This is the wall of a floor-standing control cabinet for a woodworking machine, closed at top and bottom by welded plates of 650 × 450 mm that stand 1,454 mm apart. The front is a door with a foam seal 10 mm wide, which runs 301 to 311 mm either side of the middle and needs a flat face to press on. Across the top and bottom of the doorway it presses on two strips of 1.5 mm sheet, 30 mm high, which are welded to the end plates, flush with the front, and fill the width between the wall's front edges. A mounting plate, about 40 kg with its switchgear, hangs on four welded spacers, 500 × 1,240 mm apart, at the back. Seen from the door, and measured from mid-wall up and towards the door: on the right a main switch (opening 44 × 44) at 595 and 95 and a mains inlet (100 × 70) at −665 and 10; on the left a fan at −350 and an exit filter at 560, both 124 × 124 and central. Their M4 screw grids are 58 × 58, 136 × 90 and 140 × 140. The surroundings are dusty. Forty a year.

One sheet can make the back, both sides and the seal's two upright faces, and then no full-height seam has to be welded or made dust-tight. Four joints of 30 mm remain, where the strips above and below the doorway meet this sheet. The seal crosses them, so they have to be welded shut and ground flush. I laser the blank from 1.5 mm DC01 with all openings and screw holes in it, then make four bends with an inside radius of 1.5 mm.

The last fold on each side turns inward as a lip. Its inner edge is 294 mm from the middle, so the seal lies fully on it with 7 mm to spare. The lip also stiffens the free front edge of a 450 mm deep side, and the door opening stays 588 mm wide.

The outside measures 650 × 450 mm, flush with the end plates, so their edges can be welded all round. The shell is powder coated after welding, because the coating would burn at the seams.

CAD program (build123d, mm):

```python
"""Cabinet shell. The origin is in its middle and the door is at +y, so the right-hand side seen from the door is at -x."""

from collections import namedtuple
from build123d import *

UP = (0, 0, 1)
RIGHT = (1, 0, 0)
LEFT = (-1, 0, 0)
BACK = (0, 1, 0)
CUT = Mode.SUBTRACT
Size = namedtuple("Size", "x y z")
Fold = namedtuple("Fold", "path t r length")  # a sheet's mid-line, thickness, inside radius and length along the bends
CLEAR = {4: 4.5, 5: 5.5, 6: 6.6, 8: 9, 10: 11, 12: 13, 16: 18}
CABINET = Size(650, 450, 1460)
SKIN, LID_T, RETURN = 1.5, 3, 30
SHELL_X, SHELL_Y = (CABINET.x - SKIN) / 2, (CABINET.y - SKIN) / 2
SHELL = Fold([(RETURN - SHELL_X, SHELL_Y), (-SHELL_X, SHELL_Y), (-SHELL_X, -SHELL_Y), (SHELL_X, -SHELL_Y), (SHELL_X, SHELL_Y), (SHELL_X - RETURN, SHELL_Y)], SKIN, 1.5, CABINET.z - 2 * LID_T)
WALL_UNITS = {"Isolator": (95, 595, (44, 44), (58, 58)), "Mains inlet": (10, -665, (100, 70), (136, 90)), "Touch screen": (0, 480, (190, 136), (206, 152)),
              **{name: (0, height, (124, 124), (140, 140)) for name, height in (("Filter fan", -350), ("Exit filter", 560))}}
WALL_SIDES = {"Isolator": -1, "Mains inlet": -1, "Filter fan": 1, "Exit filter": 1}


def place(origin, z=UP, x=None):
    return Plane(origin=origin, x_dir=x or (RIGHT if abs(Vector(z).X) < 0.5 else BACK), z_dir=z).location


def fold(sheet):
    with BuildSketch() as section:
        with BuildLine():
            FilletPolyline(*sheet.path, radius=sheet.r + sheet.t / 2)
        trace(line_width=sheet.t)
    extrude(section.sketch, sheet.length / 2, dir=UP, both=True)


def wall_place(name):
    """A unit's seat on the outside of the shell, or of the door."""
    along, height = WALL_UNITS[name][:2]
    if name == "Touch screen":
        return place((along, 0, height), BACK, LEFT)
    side = WALL_SIDES[name]
    return place((side * CABINET.x / 2, along, height), (side, 0, 0), (0, side, 0))


def wall_cut_out(name):
    window, screws = WALL_UNITS[name][2:]
    with BuildSketch(Plane(wall_place(name))) as cut_out:
        RectangleRounded(*window, 3)
        with GridLocations(*screws, 2, 2):
            Circle(CLEAR[4] / 2)
    extrude(cut_out.sketch, -SKIN, mode=CUT)


with BuildPart() as shell:
    fold(SHELL)
    for name in WALL_SIDES:
        wall_cut_out(name)

result = shell.part
```
